- This is the frame of a small axial fan that cools the inside of a machine head. It holds the impeller and bolts to the housing.
- Datum: the housing's flat seat, on the fan's axis. The seat is a 41.2 mm square recess, 5 mm deep, with a 36 mm opening.
- Four M3 threads lie on a 32 mm square. A wire guard goes on the outer face, 10 mm above the seat.
- Impeller: 36 mm across its blades, which start 2.4 mm above the seat. Its hub is 20 mm across and starts at 2 mm.
- The hub turns on its 8.06 mm bore. A 9.06 mm groove inside it, from 3.97 to 5.03 mm, keeps it on. The rest of the hub is solid.
- It turns at 6,000 rpm on a built-in brushless motor, which takes 1 W at 24 V. Three 1 mm wires leave one side of the frame, 7 mm above the seat. The head shakes at up to 20 m/s².
- Yearly need: 1,200.

Duct, struts and post come out as one piece if the frame is moulded. Glass-filled PBT keeps the thin sections stiff.

The frame is 40 mm square and 10 mm deep, so it drops into the recess with 0.6 mm to spare on each side. Its 37.4 mm duct leaves 0.7 mm round the blades and 1.3 mm of wall at the middle of each side. The corners have room for 3.4 mm screw holes.

A 20 mm disc, 1.5 mm thick, carries the 8 mm post on three struts, two of them 2 mm wide and the third 5 mm, for the wires. They cover about 10% of the air's way and stay 0.9 mm below the blades.

The post ends at 4 mm, and a steel washer on top of it, 8.7 mm across and 1 mm thick, keeps the hub on. A 9 mm collar moulded to the post would save the washer, but the hub couldn't go on: the collar is 0.94 mm wider than the 8.06 mm bore, a stretch of 12%, and glass-filled PBT breaks at about 3%. A thread-forming screw, 2 mm by 5 mm, holds the washer in a 1.6 mm hole down the post. In its 2.2 mm hole the washer can sit 0.1 mm off centre; it has 0.18 mm to spare all round in the hub, where a 9 mm washer would have 0.03 mm and could rub. The impeller's designer is asked to open the hub from its groove upward, 9.06 mm wide, to let washer and screw in. The groove then has no top to keep the hub from sinking 0.5 mm onto the disc, so a 10 mm shoulder round the post's foot rises to 1.97 mm above the seat and bears the hub.

A solid hub leaves no room for a motor, so the impeller's designer is also asked to hollow it from below, between 11 and 18 mm across and up to 8.3 mm above the seat. The magnets go on the hub's outer wall. The windings are glued to the disc, and a sleeve on the post centres them until the glue has set.

The wires go down through an opening in the disc and out along a channel under the wide strut, 3.2 mm wide and 1 mm deep, where glue holds them. The recess hides the frame's sides up to 5 mm, so the channel leads into a groove up the outside, 5 mm wide and 1.5 mm deep, which the wires leave 7 mm above the seat. The wide strut points 30° away from the middle of that side. At the middle, a groove that sinks the 1 mm wires would leave 0.3 mm of wall; here 1.7 mm is left. Opening, channel and groove are all open toward the seat, so the mould needs no slide for them.

The model, in OpenSCAD:

```openscad
// Fan.

$fn = 96;

FAN_SIZE = 40;
FAN_T = 10;
FAN_PITCH = 32;
WIRE_ANGLE = 60;  // of the wide strut, which leads the wires to a thick part of the side

CORNER_R = 2.5;
BASE_T = 1.5;
eps = 0.01;

// A rectangle centred at a radius, with its length along that radius
module radial_rectangle(angle, radius, size) {
    rotate(angle)
        translate([radius, 0])
            square(size, center = true);
}

module housing() {
    linear_extrude(FAN_T)
        difference() {
            offset(r = CORNER_R)
                square(FAN_SIZE - 2 * CORNER_R, center = true);
            circle(r = 18.7, $fn = 192);
            for (a = [-1, 1], b = [-1, 1])
                translate([a, b] * FAN_PITCH / 2)
                    circle(r = 1.7);
        }
}

module base() {
    linear_extrude(BASE_T) {
        circle(r = 10);
        for (k = [0 : 2])
            radial_rectangle(WIRE_ANGLE + k * 120, 14, [10.5, 2]);
        radial_rectangle(WIRE_ANGLE, 14, [10.5, 5]);
    }
}

// The wires' way: an opening under the windings, a channel under the strut, a groove up the side
module wire_way() {
    translate([0, 0, -eps]) {
        linear_extrude(BASE_T + 2 * eps)
            radial_rectangle(WIRE_ANGLE, 7, [2, 3.2]);
        linear_extrude(1 + eps)
            radial_rectangle(WIRE_ANGLE, 15.5, [19, 3.2]);
        linear_extrude(7.5 + eps)
            translate([11.2, FAN_SIZE / 2])
                square([5, 3], center = true);
    }
}

difference() {
    union() {
        housing();
        base();
        cylinder(r = 5, h = 1.97);  // the shoulder that bears the hub
        cylinder(r = 4, h = 4);
    }
    translate([0, 0, -eps])
        cylinder(r = 0.8, h = 4 + 2 * eps);  // for the thread-forming screw that holds the washer
    wire_way();
}
```
